- Turns the air from a trumpet's valves back into the bell.
- Datum: centre of the valve outlet's end face; x forward, z up. The outlet tube runs along x and is 12.7 mm outside with an 11.7 mm bore. A sleeve with a 12.8 mm bore stands 3 mm out behind it.
- The bell's tail face is centred at x = -59.7, z = +74.7 mm, in the same upright plane. Its axis rises 1.2° forward. Inside, the tail is 12.8 mm wide and opens by 0.1 mm over the first 6 mm.
- The player's face begins about 145 mm behind the datum.
- The airway may not narrow; 0.2 bar, moist breath.
- Braces carry the bell's weight.
- The shop bends tube no tighter than R20.
- 20 a year.

Both ends accept a 12.7 mm tube, so one piece of drawn C260, 12.7 x 0.5 mm, does the job without machining. Its bore continues the outlet's 11.7 mm.

The two axes lie about 74.5 mm apart, which gives a bend radius of 37.25 mm, well above the bender's 20 mm. The outside of the bend stretches by 6.35 / 37.25 = 17%, which soft brass takes. The turn is 178.8° instead of 180°, so that the end lines up with the rising bell.

A 67.9 mm straight leads from the outlet to the bend. After it a 15 mm straight goes 6 mm into the bell's tail and leaves 9 mm outside. The bow's back reaches 112 mm behind the datum, clear of the face.

The bore stays parallel, so there is a step of about 0.6 mm all round where the tube ends inside the bell. Most of it is the tube's own 0.5 mm wall, so a tapered bow in the same tail would keep nearly all of it. The airway only widens there, which the brief allows.

The model, in FreeCAD:

```python
"""Bell bow."""

from math import cos, radians, sin

import FreeCAD as App
import Part
from FreeCAD import Vector

BORE = 11.7  # medium-large trumpet bore
TUBE_D = 12.7
KNUCKLE_LAP = 5
VALVE_PITCH = 25
LOW_Z = 36
SIDE_TURN = 60
KNUCKLE_R = 20
SIDE_Y = 20  # sideways from the valves' axes to the bell's
SIDE_STUB = (SIDE_Y - KNUCKLE_R * (1 - cos(radians(SIDE_TURN)))) / sin(radians(SIDE_TURN))
LEAD_Z = 110.5
BELL_RISE = 1.2
BELL_BOW_X = -121
BELL_BOW_LEG = 15
BELL_BOW_R = (LEAD_Z - LOW_Z) / 2


def knuckle_end(stub, turn):
    """Where a knuckle's bend ends, along and across the trumpet from its casing's axis."""
    a = radians(turn)
    return stub * cos(a) + KNUCKLE_R * sin(a), stub * sin(a) + KNUCKLE_R * (1 - cos(a))


SIDE_X = VALVE_PITCH + knuckle_end(SIDE_STUB, SIDE_TURN)[0]
BELL_BOW_START = Vector(-SIDE_X - KNUCKLE_LAP - BELL_BOW_X, -BELL_BOW_R, 0)


def bell_bow_line():
    """The centre of the bend is the origin, with x forward and y up; the brief's datum lies at BELL_BOW_START."""
    end = radians(90 + BELL_RISE)
    mid = radians(180 + BELL_RISE / 2)
    rise = radians(BELL_RISE)
    bend_start = Vector(0, -BELL_BOW_R, 0)
    bend_mid = Vector(BELL_BOW_R * cos(mid), BELL_BOW_R * sin(mid), 0)
    bend_end = Vector(BELL_BOW_R * cos(end), BELL_BOW_R * sin(end), 0)
    leg_end = bend_end + Vector(BELL_BOW_LEG * cos(rise), BELL_BOW_LEG * sin(rise), 0)
    return Part.Wire([
        Part.makeLine(BELL_BOW_START, bend_start),
        Part.Arc(bend_start, bend_mid, bend_end).toShape(),
        Part.makeLine(bend_end, leg_end),
    ])


def rod(diameter):
    """A solid round rod along the bow's line."""
    profile = Part.Wire(Part.makeCircle(diameter / 2, BELL_BOW_START, Vector(1, 0, 0)))
    return bell_bow_line().makePipeShell([profile], True, False)


result = rod(TUBE_D).cut(rod(BORE))
Part.show(result)
```
